To hold a carton by a second face, a robot gripper needs two more suction cups, square to its main plate. That plate is 12 mm thick and offers three M6 threads in its edge, 75 mm apart; the middle one is the datum, u away from the plate and v along its edge. A gusset behind has two more M6 threads, at (60, 80) and (60, -5). The gripper's beam passes through this plane with its underside at v = 105, from u = 6 to 66. The cups belong at (114, 90) and (114, -76), with M10 x 1 studs 6 mm long in front and 5 mm fittings behind. An air tee at (114, 7) and a relief valve at (24, 28) have M10 x 1 studs and sit at the back. Each cup pulls about 70 N. Yearly need: 800.

Two cups at 70 N pull 140 N at 114 mm from the edge screws. The plate heels on the main plate's far edge, 6 mm beyond those screws, so they carry 140 × 120 / 6 = 2.8 kN together, or 0.93 kN on each M6. Two more screws hold the gusset, a rib that stiffens the plate along v.

It is 12 mm 6061-T6. That thickness lets a cup's 6 mm stud and its fitting's 5 mm stud share one tapped hole from opposite sides, so no separate air passage is needed.

The top edge runs along the beam's underside at v = 105, then steps up 12 mm beyond the beam, which leaves 26 mm of plate above the upper cup's centre. The other side ends 12 mm past the edge screws, 6 mm beyond the main plate.

Laser cutting gives the outline. Holes and threads are drilled and tapped in a jig, then the plate is tumbled and anodised.

The model, in CadQuery:

```python
"""Wing plate. The brief's datum, the middle edge screw, lies at x = -16, y = -120; u runs along x and v along y.
The back is on z = 0, and the cups sit on the front at z = 12."""

import cadquery as cq

CLEARANCE_D = {6: 6.6}  # ISO 273

BEAM_SECTION = (60, 30)
BEAM_Y = 20
BEAM_SIDE = BEAM_Y - BEAM_SECTION[0] / 2
GRIPPER_T = 12
WING_BOLTS = [(BEAM_SIDE - GRIPPER_T / 2, v) for v in (-45, -120, -195)]
GUSSET_BOLTS = [(50 - GRIPPER_T / 2, v) for v in (-40, -125)]
WING_CUP_Y, WING_MIDDLE, WING_CUP_PITCH = 98, -113, 166
WING_CUPS = [(WING_CUP_Y, WING_MIDDLE + side * WING_CUP_PITCH / 2) for side in (1, -1)]
TEE_PLACE = (WING_CUP_Y, WING_MIDDLE)
RELIEF_PLACE = (8, -92)
PORT_D = 10

outline = [(-28, -15), (-28, -219), (100, -219), (114, -205), (114, -20), (97, -3), (66, -3), (54, -15)]

result = (
    cq.Workplane("XY")
    .polyline(outline)
    .close()
    .extrude(GRIPPER_T)
    .edges("|Z")
    .fillet(4)
    .faces(">Z")
    .workplane(origin=(0, 0, 0))
    .pushPoints(WING_BOLTS + GUSSET_BOLTS)
    .hole(CLEARANCE_D[6])
    .faces(">Z")
    .workplane(origin=(0, 0, 0))
    .pushPoints([*WING_CUPS, RELIEF_PLACE, TEE_PLACE])
    .hole(PORT_D)
)
```
